- The swivelling body between the two wheels of a caster, under a table tennis table that is rolled indoors.
- Datum: swivel axis at floor level; "back" is the way the wheels trail.
- Swivel: a fixed vertical screw with a 12 mm shoulder, free between a washer at 165.5 mm and the screw's 18 mm head at 96.5 mm.
- Axle: 8 mm pin, 32 mm back, 70 mm up. The wheels' hubs begin 11 mm either side of the mid-plane.
- Load: 1.1 kN upward at the axle, when somebody sits above this caster.
- Brake pedal on half of the bodies: a 4 mm blade on one side, on an M5 bolt 24 mm back and 141 mm up. It swings 12°, and the body must stop it at both ends. Its 11 mm cross bar moves from (74, 107) to (66, 97) mm and has to stay in either place.
- 80,000 bodies a year, all alike.

With the axle 32 mm behind the swivel, 1.1 kN tries to tip the body with 35 N m. A long barrel answers that best, so it fills the screw's free length except for 1.5 mm of end play: 67.5 mm, with a 12.3 mm bore and 4.2 mm wall.

Glass-filled nylon (PA6-GF30) is stiff enough and runs on the steel shoulder without a bush. The arm from barrel to axle is 18 mm wide, pocketed from both sides to a 4 mm web with a 3 mm rim, so that it moulds without thick lumps. The axle boss is 21.6 mm wide and leaves 0.2 mm to each hub.

The same moulding does the brake's work. A 5 mm lug takes the pedal bolt, and a 10 mm peg stops the blade both ways. A 3 mm leaf springs out from the axle boss, and its crest holds the cross bar up or down. That saves a separate spring, and one mould serves every caster.

The model, in CadQuery:

```python
"""Caster body: x back and y up from the swivel axis at floor level, z along the axle."""

import math

import cadquery as cq

WALL = 3
TRAIL = 32
WHEEL_R = 70
AXLE_HOLE = 8.2
AXLE_BOSS = 10.8
BARREL_LOW = 97.8
BARREL_TOP = 165.3
STEM_BORE = 12.3
PEDAL_AT = (24, 141)
PEDAL_PEG = (27, -20)
PEDAL_PEG_D = 10
BRAKE_LEAN = 38.5
ARM_HALF, LUG_HALF, BLADE_T = 9, 2.5, 4
SIDES = (-1, 1)
PEG_AT = (PEDAL_AT[0] + PEDAL_PEG[0], PEDAL_AT[1] + PEDAL_PEG[1], 0)
AXLE_AT = (TRAIL, WHEEL_R, 0)


def mitred(wire, depth, taper):
    """A drafted prism along z whose corners all stay sharp."""
    inset = abs(depth) * math.tan(math.radians(taper))
    end = wire.offset2D(-inset, "intersection")[0].moved(cq.Location((0, 0, depth)))
    return cq.Solid.makeLoft([wire, end])


def outline(points):
    return cq.Wire.makePolygon([cq.Vector(x, y, 0) for x, y in points], close=True)


def drafted(points, half, taper):
    """A plate that narrows both ways from z = 0; its inner corners are rounded on the +z side only."""
    upper = cq.Workplane("XY").polyline(points).close().extrude(half, taper=taper)
    return upper.union(cq.Workplane(obj=mitred(outline(points), -half, taper)))


def cored(at, d, depth):
    """A moulded hole that opens with draft from its narrowest place."""
    cones = [
        cq.Solid.makeCone(d / 2, d / 2 + 0.01 * depth, depth, cq.Vector(*at), cq.Vector(0, 0, side))
        for side in SIDES
    ]
    return cq.Workplane(obj=cones[0]).union(cq.Workplane(obj=cones[1]))


arm = [(6, BARREL_LOW + 1), (13, BARREL_LOW + 1), (24, 68), (40, 71), (33, 108), (6, 122)]
body = drafted(arm, ARM_HALF, 1)
pocket = outline(arm).offset2D(-WALL, "intersection")[0]
for side in SIDES:
    floor = pocket.moved(cq.Location((0, 0, side * 2)))
    body = body.cut(cq.Workplane(obj=mitred(floor, side * (ARM_HALF - 2), -1)))

# lug for the pedal
lug = drafted([(6, 118), (31, 106), (52, 112), (59, 120), (56, 129), (29, 147), (6, 147)], LUG_HALF, 1)

# the pedal's stop, both ways
peg = cq.Workplane("XY", origin=PEG_AT).circle(PEDAL_PEG_D / 2).extrude(LUG_HALF + BLADE_T, taper=0.6)

# a leaf whose crest keeps the pedal's bar up or down
leaf = (
    drafted(
        [(6, -4), (46.3, -9.1), (51.2, -5), (56, -7), (57, -4.2), (50.4, -1.7), (45.4, -5.9), (6, -1)],
        AXLE_BOSS - 0.3,
        0.6,
    )
    .rotate((0, 0, 0), (0, 0, 1), BRAKE_LEAN)  # from the axle out through the pressed pedal's cross bar
    .translate(AXLE_AT)
)

barrel = (
    cq.Workplane("XZ", origin=(0, BARREL_LOW, 0))
    .circle(STEM_BORE / 2 + 4.2)
    .extrude(BARREL_LOW - BARREL_TOP)
)
boss = cq.Workplane("XY", origin=AXLE_AT).circle(8.2).extrude(AXLE_BOSS, both=True, taper=1)
body = body.union(lug).union(peg).union(leaf).union(barrel).union(boss)

stem = cq.Workplane("XZ", origin=(0, BARREL_LOW, 0)).circle(STEM_BORE / 2).extrude(-BARREL_TOP)
pivot = cq.Workplane("XY", origin=(*PEDAL_AT, 0)).circle(5.3 / 2).extrude(2 * LUG_HALF, both=True)
body = (
    body.cut(stem)
    .cut(cored(AXLE_AT, AXLE_HOLE, AXLE_BOSS))
    .cut(cored(PEG_AT, PEDAL_PEG_D / 2, LUG_HALF + BLADE_T))
    .cut(pivot)
)

result = body
```
